A tracked robot's hull needs a rainproof top that lifts off in one piece. With x from the centre plane, y rearward and z up from the ground, the hull's rim is 724 mm wide, runs from y = -562 to 780 and seals against 5 mm foam glued inside the cover. The rim's top is near z = 630, dropping to 552 at the nose and 578 at the tail. Tracks turn below z = 426. Mast bolts (M10) pass through at x = ±256, y = -150 and 540 into beams whose tops lie at z = 634. Guard feet with M6 screws 64 mm apart stand at x = ±216, y = -419. Three M20 sockets sit at y = -40, 44 mm apart, an M16 antenna at x = 285, y = 632, and a 22 mm stop button at x = -200, y = 722. M6 side fixings end at x = ±415, z = 494, y = -125 and 437. Make 20 a year.

At 20 a year a pressing tool makes no sense, so the cover is one laser-cut sheet of 3 mm 5052 aluminium, folded and then TIG welded where facets meet. This alloy bends without cracking and welds well.

The deck's underside is at z = 634 and rests on the beams, so the mast bolts clamp it and the mast's load goes straight through it. From the flat deck, facets fall 34 degrees at the nose and 24 degrees at the tail, following the rim and shedding water.

Skirts hang at x = ±415, where the side fixings end, down to z = 480. They cover the foam joint from the side and stay 54 mm above the tracks. The front edge reaches 24 mm ahead of the hull and the rear skirt 20 mm behind it, so drips fall clear.

Small reliefs where folds meet keep the corners from tearing. The four at the ends of the deck's front and rear folds are notches up to 5 mm wide at the underside, and lie inside the foam, where left open they would let rain into the hull. So the welder fills these four along with the seams, with a copper block held underneath to keep the molten metal from dropping through. The model shows the sheet as folded, without its welds. A 10 mm lashing eye sits in each front corner.

The model, in CadQuery:

```python
"""Cover. An eight-sided deck with its facets and skirts folded down; the seams are TIG welded."""

import math
import cadquery as cq
from cadquery import Vector

UP = (0, 0, 1)
SIDES = (1, -1)
CLINCH_HOLE = {4: 5.4, 5: 6.4, 6: 8.7}
EDGE_BREAK = 0.3  # on long pieces, which are brushed; small ones are tumbled
RELIEF_REACH = 6  # round a corner where bends and a seam meet
DECK_BEAM_Y = (-150, 540)
SKIRT_SCREWS = [(-125, 494), (437, 494)]
COVER_T, COVER_R, LASHING_EYE = 3, 4, 10
DECK_Z, SKIRT_X, SKIRT_Z = 634, 415, 480
DECK_FRONT, DECK_SIDE_Y, DECK_REAR = (339, -447), (-180, 420), (335, 665)
BROW = (369, -586, 540)  # lower corner of the front facet
CHEEK_Y, STERN_Y, STERN_Z = -485, 800, 573
STOP_BUTTON = (-200, 722)
DECK_SOCKETS = [(x, -40) for x in (-44, 0, 44)]
ANTENNA = (285, 632)
LEG_X = 216
LEG_Y = (-419, -90)
FOOT_PCD = 64
POST_X = 256


def polygon_face(points):
    return cq.Face.makeFromWires(cq.Wire.makePolygon(points, close=True))


def flanged(panels, normal, t, r, inset, relief):
    """Panels and bends of a folded sheet. Each panel hangs on the first earlier one with which it shares an edge; other shared edges are seams."""
    panels = [[Vector(p) for p in panel] for panel in panels]
    normals, trims, bends = [Vector(normal)], [[] for _ in panels], []

    def inward(k, a, b):
        ring = panels[k]
        area = sum((p.cross(q) for p, q in zip(ring, ring[1:] + ring[:1])), Vector())
        forward = ring[(ring.index(a) + 1) % len(ring)] == b
        return area.cross(b - a if forward else a - b).normalized()

    for k, panel in enumerate(panels[1:], 1):
        shared = [(j, a, b) for j in range(k) for a, b in zip(panel, panel[1:] + panel[:1]) if a in panels[j] and b in panels[j]]
        j, a, b = shared[0]
        u, v, along = inward(j, a, b) * -1, inward(k, a, b), (b - a).normalized()
        angle, axis, n = u.getAngle(v), u.cross(v).normalized(), normals[j]
        normals.append(n * math.cos(angle) + axis.cross(n) * math.sin(angle))
        radius = r if v.dot(n) < 0 else r + t
        setback = radius * math.tan(angle / 2)
        p, q = a - u * setback + along * inset, b - u * setback - along * inset
        section = polygon_face([p, q, q + n * t, p + n * t])
        centre = p + n * math.copysign(radius, v.dot(n))
        bends.append(cq.Solid.revolve(section, math.degrees(angle), centre, centre + axis))
        for i in (j, k):
            way = inward(i, a, b)
            trims[i].append((a - along * relief, b + along * relief, way, setback))
            for end, back in ((a, along), (b, along * -1)):
                trims[i].append((end - back * relief, end + back * inset, way, setback + t / 4))
        for j, a, b in shared[1:]:
            for i in (j, k):
                trims[i].append((a, b, inward(i, a, b), 0.3))
    plates = []
    for panel, n, cuts in zip(panels, normals, trims):
        face = polygon_face(panel)
        for a, b, way, depth in cuts:
            trimmed = face.cut(polygon_face([a - way, b - way, b + way * depth, a + way * depth]))
            face = max(trimmed.Faces(), key=lambda f: f.Area())
        plates.append(cq.Solid.extrudeLinear(face, n * t))
    return plates + bends


def break_edges(sheet, size, eye):
    """Chamfers the cut edges on both faces of the sheet; of its round holes, only those of the eye's diameter."""
    body, edges = sheet.val(), []
    faces = body.Faces()
    largest = max(face.Area() for face in faces)
    skin = [face for face in faces if face.Area() > 0.9 * largest]
    for face in skin:  # grows along the bends
        for edge in face.Edges():
            middle = edge.positionAt(0.5)
            other = next(f for f in edge.ancestors(body, "Face").Faces() if not f.isSame(face))
            if face.normalAt(middle).getAngle(other.normalAt(middle)) < math.radians(2.5):
                if not any(other.isSame(f) for f in skin):
                    skin.append(other)
            elif not edge.IsClosed() or abs(edge.Length() - math.pi * eye) < 0.01:
                edges.append(edge)
    cramped = [edge.positionAt(0.5) for edge in edges if edge.Length() < size]  # where a seam runs into a bend, the relief has no room for it
    roomy = [edge for edge in edges if all((edge.positionAt(0.5) - spot).Length > RELIEF_REACH for spot in cramped)]
    return sheet.newObject(roomy).chamfer(size)


def holes(points, way, d, depth):
    """Drills that enter at points and run along way."""
    return cq.Compound.makeCompound([cq.Solid.makeCylinder(d / 2, depth, Vector(p), Vector(way)) for p in points])


POSTS = [(s * POST_X, y) for s in SIDES for y in DECK_BEAM_Y]
STERN_SLOPE = (DECK_Z - STERN_Z) / (STERN_Y - DECK_REAR[1])
STERN_WAY = Vector(0, STERN_SLOPE, 1).normalized()
STOP_AT = Vector(*STOP_BUTTON, DECK_Z - STERN_SLOPE * (STOP_BUTTON[1] - DECK_REAR[1])) + STERN_WAY * COVER_T


def foot_screws(y):
    return [(s * LEG_X + u * FOOT_PCD / 2, y) for s in SIDES for u in SIDES]


def height_on(plane, x, y):
    a, b, c = map(Vector, plane)
    n = (b - a).cross(c - a)
    return a.z - (n.x * (x - a.x) + n.y * (y - a.y)) / n.z


DECK_CORNERS = (*DECK_FRONT, DECK_Z), (SKIRT_X, DECK_SIDE_Y[0], DECK_Z), (SKIRT_X, DECK_SIDE_Y[1], DECK_Z), (*DECK_REAR, DECK_Z)
STERN = (390, STERN_Y, STERN_Z)

(a, b, c, d), stern = DECK_CORNERS, STERN
cheek = (SKIRT_X, CHEEK_Y, height_on((a, b, BROW), SKIRT_X, CHEEK_Y))
quarter = (SKIRT_X, STERN_Y, height_on((c, d, stern), SKIRT_X, STERN_Y))
chin = (0.7 * BROW[0] + 0.3 * cheek[0], 0.7 * BROW[1] + 0.3 * cheek[1], SKIRT_Z)
low = lambda p: (p[0], p[1], SKIRT_Z)
flip = lambda points: [(-x, y, z) for x, y, z in points]
across = lambda points: points + flip(points[::-1])
side = [[a, b, cheek, BROW], [c, d, stern, quarter], [b, c, quarter, low(quarter), low(cheek), cheek], [BROW, cheek, low(cheek), chin]]
panels = [across([a, b, c, d]), across([a, BROW]), across([d, stern]), across([stern, quarter, low(quarter)]), *side, *map(flip, side)]

first, *rest = flanged(panels, UP, COVER_T, COVER_R, inset=5, relief=1)  # the welds, not drawn, close the seams and the reliefs at a and d on both sides
cover = cq.Workplane(obj=first.fuse(*rest).clean())
for spots, size in ((POSTS, 12), (foot_screws(LEG_Y[0]), CLINCH_HOLE[6]), (DECK_SOCKETS, 20.3), ([ANTENNA], 16.3)):
    cover = cover.cut(holes([(x, y, DECK_Z) for x, y in spots], UP, size, COVER_T))
cover = cover.cut(holes([STOP_AT], STERN_WAY * -1, 22.3, COVER_T))
for s in SIDES:
    cover = cover.cut(holes([(s * SKIRT_X, y, z) for y, z in SKIRT_SCREWS], (s, 0, 0), 8, COVER_T))
    eye = (Vector(BROW) + Vector(cheek)) * 0.5
    way = Vector(s * (cheek[1] - BROW[1]), BROW[0] - cheek[0], 0).normalized()
    cover = cover.cut(holes([(s * eye.x, eye.y, SKIRT_SCREWS[0][1])], way, LASHING_EYE, COVER_T))
cover = break_edges(cover, EDGE_BREAK, LASHING_EYE)

result = cover
```
